- A fixed journal on which the foot of a robot's support link swings through about 50°.
- Datum: the inner face of a 40 mm steel upright; distances run outward through it.
- The upright has a bore of 166 H7 and six M10 threads on a 194 circle, open to the inner face.
- The link's crossed roller bearing is 150 x 210 x 25. Its inner ring must sit from 71 to 96.
- A shaft nut, M150 x 2 and 24 wide, follows the ring and clamps it.
- The link's eye starts at 46; from there to the bearing its narrowest bore is 196.
- Load: about 25 kN across the axis, at the bearing.
- It must go in from the inner side, with the upright already welded and bored.
- One per robot, 30 a year, in a clean room.

Everything sits on one axis, so this is a turned part, made from hollow bar. A flange of 218 x 16 mm bears on the upright's inner face, with six 11 mm holes for the M10 screws. The collar behind it is 165.9 mm, which slides into the 166 bore, and runs on to a shoulder at 71. The 150 journal and the M150 x 2 thread follow, ending 1 mm past the nut.

The collar has play in its bore, so the flange may have to hold the stub alone. The load acts 83.5 mm from the flange's seat: 25 kN gives 2.1 kN·m, or about 9 MPa in the collar. The bearing's bore therefore sets the size, not strength, and most of the core can go. The bore is 138 under the collar and narrows to 124 under the journal, which keeps 13 mm of wall below the bearing.

42CrMo4 keeps the journal and the fine thread from bruising when the nut is set. Collar, journal and thread are cut in one chucking, so they run true to each other.

The nut doesn't lock itself, and the thread has no slot for a lock washer, so the swinging link could work a dry nut loose. It is therefore set in low-strength thread-locker, on degreased threads. One bead goes in the nut's outermost turns, away from the bearing. Over the nut's full width it would hold too hard for a hook spanner to undo.

The model, in FreeCAD:

```python
"""Base stub."""

import FreeCAD as App
import Part
from FreeCAD import Vector
from math import cos, dist, radians, sin

PILOT_PLAY = 0.1  # off the diameter of a pilot that slides into an H7 bore
CLEARANCE = {3: 3.4, 4: 4.5, 5: 5.5, 6: 6.6, 8: 9, 10: 11, 12: 13.5, 16: 17.5, 20: 22, 24: 26}
BASE_BEARING = dict(bore=150, outer=210, width=25)  # crossed roller
LINK_NUT = dict(bore=150, pitch=2, outer=180, width=24)  # KML30, set in low-strength thread-locker


def polar(r, angle):
    return r * cos(radians(angle)), r * sin(radians(angle))


def ring(pcd, count, start=0):
    return [polar(pcd / 2, start + 360 * k / count) for k in range(count)]


def pilot_r(d):
    return (d - PILOT_PLAY) / 2


def solid_of(profile):
    """A profile of (radius, z), turned about z."""
    points = [Vector(r, 0, z) for r, z in profile]
    face = Part.Face(Part.makePolygon(points + points[:1]))
    return face.revolve(Vector(0, 0, 0), Vector(0, 0, 1), 360)


def broken(profile, size=1):
    """The profile with its square outer corners chamfered."""
    sense = sum(a[0] * b[1] - b[0] * a[1] for a, b in zip(profile, profile[1:] + profile[:1]))
    out = []
    for a, b, c in zip(profile[-1:] + profile[:-1], profile, profile[1:] + profile[:1]):
        before, after = dist(a, b), dist(b, c)
        turn = ((b[0] - a[0]) * (c[1] - b[1]) - (b[1] - a[1]) * (c[0] - b[0])) / (before * after)
        if b[0] > 0 and turn * sense > 0 and abs(turn) > 0.99 and min(before, after) > 1.5 * size:
            out += [tuple(q + (p - q) * size / far for p, q in zip(other, b)) for other, far in ((a, before), (c, after))]
        else:
            out.append(b)
    return out


SUPPORT_NEAR = -380
SUPPORT_T = 40
EYE_SHOULDER = -436
STUB_BORE, STUB_COLLAR, STUB_RELIEF = 124, 166, 138


def stub_nose(shoulder, bearing):
    """Journal and M150 x 2 thread of a stub, from its shoulder toward +z, and back along the bore to where that widens."""
    r, end, step = bearing["bore"] / 2, shoulder + bearing["width"] + LINK_NUT["width"] + 1, shoulder - 15
    return [(r, shoulder), (r, end), (STUB_BORE / 2, end), (STUB_BORE / 2, step), (STUB_RELIEF / 2, step - 7)]


SUPPORT_FAR = SUPPORT_NEAR + SUPPORT_T
BASE_STUB_FLANGE, BASE_STUB_FLANGE_T, BASE_STUB_SCREWS = 218, 16, ring(194, 6, 30)
BASE_STUB_SHOULDER = SUPPORT_FAR - EYE_SHOULDER - BASE_BEARING["width"]
BASE_STUB = broken([(STUB_RELIEF / 2, -BASE_STUB_FLANGE_T), (BASE_STUB_FLANGE / 2, -BASE_STUB_FLANGE_T), (BASE_STUB_FLANGE / 2, 0), (pilot_r(STUB_COLLAR), 0),
                    (pilot_r(STUB_COLLAR), BASE_STUB_SHOULDER), *stub_nose(BASE_STUB_SHOULDER, BASE_BEARING)])
BASE_STUB_HOLES = [Part.makeCylinder(CLEARANCE[10] / 2, BASE_STUB_FLANGE_T + 2, Vector(x, y, -BASE_STUB_FLANGE_T - 1))
                   for x, y in BASE_STUB_SCREWS]

result = solid_of(BASE_STUB).cut(BASE_STUB_HOLES)
Part.show(result)
```
